Second-fastest shaft in a wheel actuator: 5,500 rpm, greased, 100 a year.

The datum is the front face of the rear bearing. Both bearings are 3 x 7 x 3 mm with inner rings 4.3 mm across; the other one begins at 20.2 mm. Both are held in the housing, so the shaft needs a little end play.

A pressed-on gear, 3 mm thick with a 4.5 mm bore, sits from 0.7 to 3.7 mm and brings in the torque. The shaft drives a 56-tooth gear, module 0.5, profile shift −0.35, 17 mm away, which lies from 4.2 to 7.2 mm. That needs 12 teeth here.

Torque is 0.15 N m at peak and 0.32 N m in a blow. Beyond 4.7 mm, stay under 8 mm diameter, because the motor stands close by.

Twelve teeth of module 0.5 have a root circle of 5.1 mm, which would leave 0.65 mm of wall round a 3.8 mm shaft, so the pinion is cut on the shaft itself. A shift of +0.35 thickens the roots and matches the gear's −0.35 at 17 mm centres. The teeth run from 3.7 to 7.7 mm, 0.5 mm past the gear at each side.

In a blow the teeth carry 0.32 / 0.003 = 107 N. The 3.8 mm shank beside them then bends at about 90 MPa. Wear matters more, so I use 16MnCr5, turned, hobbed and case hardened, with journals and gear seat ground.

The seat is 4.52 mm, a 0.02 mm press. At a friction of 0.12 it holds about 5 N m. It is thinner than the tooth roots, so the gear slides on from the rear and stops against the pinion.

The shanks, at 3.8 mm, touch only the bearings' 4.3 mm inner rings. Their shoulders are 20.0 mm apart, which leaves 0.2 mm of end play.

The model, in CadQuery:

```python
"""First pinion shaft, along z with its rear end down. The datum, the front face of the rear bearing, lies at z = 5.3."""

import math
import cadquery as cq

LEAD_IN = 0.3
STAGES = ((0.5, 12, 50), (0.5, 12, 56), (0.6, 15, 45), (0.8, 15, 70))  # module, teeth of the pinion, teeth of the gear
SHIFT, PRESSURE_ANGLE, BACKLASH = 0.35, 20, 0.05  # pinions are shifted out, gears as much in
PINION_Z = ((5.5, 9.5), (9, 13), (12.5, 17.5), (17, 22.2))  # from z, to z of each stage's pinion
GEAR_Z = ((6, 9), (9.5, 12.5), (13, 17), (18, 23))
SHAFTS = {1: ("683", 3.8, 4.5), 2: ("684", 5, 6), 3: ("bush", 6.5, 7)}  # bearing, shank, seat of the gear
BALL_BEARINGS = {"683": (3, 7, 3, 4.3), "684": (4, 9, 4, 5.6)}  # bore, outside, width, inner ring
BUSH, BUSH_FLANGE = (5, 9, 5), (13, 2)  # on the third shaft only: bore, outside, length; flange across, thick
PRESS = 0.02
SLIP = 0.04
END_PLAY = 0.2
BEARING_BOSS_Z = 5.3
PLATE_Z = 25.5
PLATE_SEAT = 3


def polar(r, angle):
    return r * math.cos(math.radians(angle)), r * math.sin(math.radians(angle))


def tip_diameter(module, teeth, shift):
    return module * (teeth + 2 + 2 * shift)


def gear_outline(module, teeth, shift):
    """Involute teeth, the first centred on +x."""
    pressure = math.radians(PRESSURE_ANGLE)
    pitch = module * teeth / 2
    base, tip = pitch * math.cos(pressure), tip_diameter(module, teeth, shift) / 2
    root = tip - 2.25 * module
    involute = lambda a: math.tan(a) - a
    thick = module * (math.pi / 2 + 2 * shift * math.tan(pressure)) - BACKLASH
    half = lambda r: math.degrees(thick / 2 / pitch + involute(pressure) - involute(math.acos(min(base / r, 1))))
    start = max(base, root)
    radii = [start + (tip - start) * k for k in (0, 0.15, 0.4, 0.7, 1)]
    outline = cq.Workplane("XY").moveTo(*polar(root, -half(start)))
    for at in (360 / teeth * k for k in range(teeth)):
        if root < start:
            outline = outline.lineTo(*polar(start, at - half(start)))
        outline = outline.spline([polar(r, at - half(r)) for r in radii[1:]], includeCurrent=True)
        outline = outline.threePointArc(polar(tip, at), polar(tip, at + half(tip)))
        outline = outline.spline([polar(r, at + half(r)) for r in radii[-2::-1]], includeCurrent=True)
        if root < start:
            outline = outline.lineTo(*polar(root, at + half(start)))
        outline = outline.threePointArc(polar(root, at + 180 / teeth), polar(root, at + 360 / teeth - half(start)))
    return outline.close()


def pinion_teeth(stage):
    start, end = PINION_Z[stage]
    return gear_outline(*STAGES[stage][:2], SHIFT).extrude(end - start).translate((0, 0, start))


def shaft_steps(k):
    """A pinion shaft from its back end: (diameter, from z, to z) of journal, shank, the gear's seat, pinion blank, shank and journal."""
    name, shank, seat = SHAFTS[k]
    journal, width, proud = (BUSH[0] - SLIP, BUSH[2], BUSH_FLANGE[1]) if name == "bush" else (*BALL_BEARINGS[name][:3:2], 0)
    back, front = BEARING_BOSS_Z + proud, PLATE_Z + PLATE_SEAT - width - END_PLAY
    return [(journal, back - width + 0.2, back), (shank, back, GEAR_Z[k - 1][0]), (seat + PRESS, *GEAR_Z[k - 1]),
            (tip_diameter(*STAGES[k][:2], SHIFT), *PINION_Z[k]), (shank, PINION_Z[k][1], front), (journal, front, front + width - 0.1)]


k = 1

steps = shaft_steps(k)
shaft = pinion_teeth(k)
for d, start, end in reversed(steps[:3]):
    shaft = shaft.union(cq.Workplane("XY", origin=(0, 0, start)).circle(d / 2).extrude(end - start))
for d, start, end in steps[4:]:
    shaft = shaft.union(cq.Workplane("XY", origin=(0, 0, start)).circle(d / 2).extrude(end - start))

result = shaft.faces("<Z or >Z").edges().chamfer(LEAD_IN)
```
